On each side of a pallet truck, two lift links, one above the other, are hinged to the rear face of its steel bulkhead, each between a pair of upright plates 22 mm apart; design that plate. The hinge pins are 20 mm thick and lie 21 mm behind the bulkhead's face, 136 and 316 mm above the floor, and each presses on a plate with up to 5 kN. Two M8 x 1 proximity switches, 22 mm long in the thread, must look into the gap at the edge of one upper link, 48 mm from the upper pin and 44° above and below level. The bulkhead reaches from 42 to 390 mm above the floor, and in line with the plates nothing else comes within 100 mm behind it. Midway between the two sides, the lift cylinder's two ribs stand on the bulkhead, across both pin lines. The truck's side walls, outside the plates, have a 32 mm hole opposite each pin. The pins must line up across all the plates of the truck. We need 600 a year, for indoor use.

One plate carries both pins, so their pilot holes, 18 mm wide, are set 180 mm apart by one laser cut and not by two welded brackets. It is 12 mm S355, welded to the bulkhead along its straight front edge, from 90 to 360 mm above the floor. A 5 kN load on a 20 x 12 mm hole is only 21 MPa, so strength is no problem; the thickness gives weld and pin a firm seat.

The pin holes are bored and reamed to 20 mm after welding, because welding moves the plates. The cylinder's ribs bar the way right across the truck, so each pair of plates is reamed from its own side, through the holes in the side wall. Both sides are done in one clamping, on a boring mill whose table turns half round, so that all the pins line up.

The plate is 45 mm deep at the lower pin, which leaves 14 mm of steel behind the hole. Above 272 mm it steps out to 65 mm, to reach the two switch positions 55.5 mm from the bulkhead. The switch holes are tapped before welding, and every plate has them, so one drawing serves all four places.

CAD program (CadQuery, mm):

```python
"""Link rib, drawn flat: x runs rearward, with the bulkhead's rear face at x = 195; y is the height above the floor, z the plate's thickness."""

import math
import cadquery as cq

SIDES = (-1, 1)
LEAD_IN = 0.5
BULKHEAD_X = 180
BULKHEAD_T = 15
LUG_T = 12
BULKHEAD_REAR = BULKHEAD_X + BULKHEAD_T
LINK_RISE = 180
CHASSIS_PIVOT = (216, 136)
LINK_PIN = 20
LIFT_SWITCH = (48, 44)  # radius and angle about the upper pin. The switches are set flush with the plate's face at the gap, 2 at most from the link


def polar(r, angle):
    return r * math.cos(math.radians(angle)), r * math.sin(math.radians(angle))


def shifted(points, by):
    return [(p[0] + by[0], p[1] + by[1]) for p in points]


LINK_PIVOT = (CHASSIS_PIVOT[0], CHASSIS_PIVOT[1] + LINK_RISE)
LIFT_SWITCHES = shifted([polar(LIFT_SWITCH[0], s * LIFT_SWITCH[1]) for s in SIDES], LINK_PIVOT)


def plate(*corners, thickness):
    """A polygonal plate; a corner (x, y, r) is rounded."""
    body = cq.Workplane("XY").polyline([c[:2] for c in corners]).close().extrude(thickness)
    for c in corners:
        if len(c) > 2:
            corner = cq.selectors.NearestToPointSelector((c[0], c[1], thickness / 2))
            body = body.edges("|Z").edges(corner).fillet(c[2])
    return body


part = plate(
    (BULKHEAD_REAR, 90), (240, 112, 15), (240, 250, 20), (260, 272, 10), (260, 360, 10), (BULKHEAD_REAR, 360),
    thickness=LUG_T,
)

result = (
    part.faces(">Z").workplane(origin=(0, 0, LUG_T))
    # Reamed or bored seats with a lead-in.
    .pushPoints([CHASSIS_PIVOT, LINK_PIVOT])
    .cskHole(LINK_PIN, LINK_PIN + 2 * LEAD_IN, 90)
    .faces(">Z").workplane(origin=(0, 0, LUG_T))
    .pushPoints(LIFT_SWITCHES)
    .hole(8)
)
```
